Each side of a small tracked robot needs an outer support for its two wheels, so that they do not hang from the hull. Positions are y to the rear and z above ground, in mm.
- Two posts on the hull end at this part's inner face, M2.5, at (3, 21.5) and (3, 31).
- The front wheel's M2.5 axle screw passes at (-53, 22).
- The rear wheel's hub ends in a turning journal, 4.2 across, at (62.5, 27). It bears here with up to 18 N. A 6 mm screw head on its end sits 3.3 from this part's inner face, and can move out 0.5 more.
- The track comes off sideways over this part while it stays in place. Inside its lugs the loop is 17.5 in radius about the front axle and 22.5 about the rear.
- Someone may pull outward with 30 N at y -58 or y 69.
- 4,000 a year.

The screw head sits 3.3 mm out, so a 3 mm sheet leaves 0.3 mm of play under it and the hub turns free. Plywood is stiff enough at that thickness, and the laser cuts the whole part.

Its outline is an arc about each axle joined by tangents, 10 mm in radius at the front and 13.5 at the rear. That leaves 7.5 and 9 mm inside the lugs, so the track passes over it.

The journal runs in a plain 4.5 mm hole, at 18 / (4.2 x 3) = 1.4 MPa. The same hole is smaller than the 6 mm head, and that matters for the pull at the tail. Held only at the posts, the part would see 30 N x 66 mm, about 75 MPa, and could break. Caught by the head after 0.8 mm of play, it sees only about 10 MPa there. The other three holes are 2.9 mm for M2.5.

CAD program (CadQuery, mm):

```python
"""Rail, drawn flat: X is the brief's y (to the rear), Y is its z (above ground), and the thickness runs along Z."""

from math import asin, atan2, cos, degrees, hypot, radians, sin
import cadquery as cq

THIN = 3
M25_HOLE = 2.9
TRACK_T = 2  # from the wheel's rim to the top of a rib
DRIVE_D = 50
IDLER_D = 40
DRIVE_Y = 62.5
IDLER_Y = -53
DRIVE_Z = DRIVE_D / 2 + TRACK_T
IDLER_Z = IDLER_D / 2 + TRACK_T
DRIVE_AXLE, IDLER_AXLE = (DRIVE_Y, DRIVE_Z), (IDLER_Y, IDLER_Z)
RAIL_POST_Y, RAIL_POST_ZS = 3, (21.5, 31)
RAIL_NOSE_R, RAIL_TAIL_R = 10, 13.5
HUB_BEARING_D = 4.5
RAIL_POSTS = [(RAIL_POST_Y, z) for z in RAIL_POST_ZS]


def polar(r, angle, centre=(0, 0)):
    return (centre[0] + r * cos(radians(angle)), centre[1] + r * sin(radians(angle)))


AXLE_GAP = hypot(DRIVE_Y - IDLER_Y, DRIVE_Z - IDLER_Z)
AXLE_SLOPE = degrees(atan2(DRIVE_Z - IDLER_Z, DRIVE_Y - IDLER_Y))


def tangent_angles(nose_r, tail_r):
    """Where the lower and the upper tangent leave two circles about the axles."""
    spread = 90 + degrees(asin((tail_r - nose_r) / AXLE_GAP))
    return AXLE_SLOPE - spread, AXLE_SLOPE + spread


def round_both_axles(nose_r, tail_r):
    """A circle about each axle, and the tangents between them."""
    nose, tail = IDLER_AXLE, DRIVE_AXLE
    low, high = tangent_angles(nose_r, tail_r)
    return (
        cq.Workplane("XY")
        .moveTo(*polar(tail_r, low, tail))
        .threePointArc(polar(tail_r, AXLE_SLOPE, tail), polar(tail_r, high, tail))
        .lineTo(*polar(nose_r, high, nose))
        .threePointArc(polar(nose_r, AXLE_SLOPE + 180, nose), polar(nose_r, low, nose))
        .close()
    )


rail = (
    round_both_axles(RAIL_NOSE_R, RAIL_TAIL_R)
    .extrude(THIN)
    .cut(cq.Workplane("XY").pushPoints([IDLER_AXLE, *RAIL_POSTS]).circle(M25_HOLE / 2).extrude(THIN))
    # the drive hub's outer bearing
    .cut(cq.Workplane("XY").pushPoints([DRIVE_AXLE]).circle(HUB_BEARING_D / 2).extrude(THIN))
)

result = rail
```
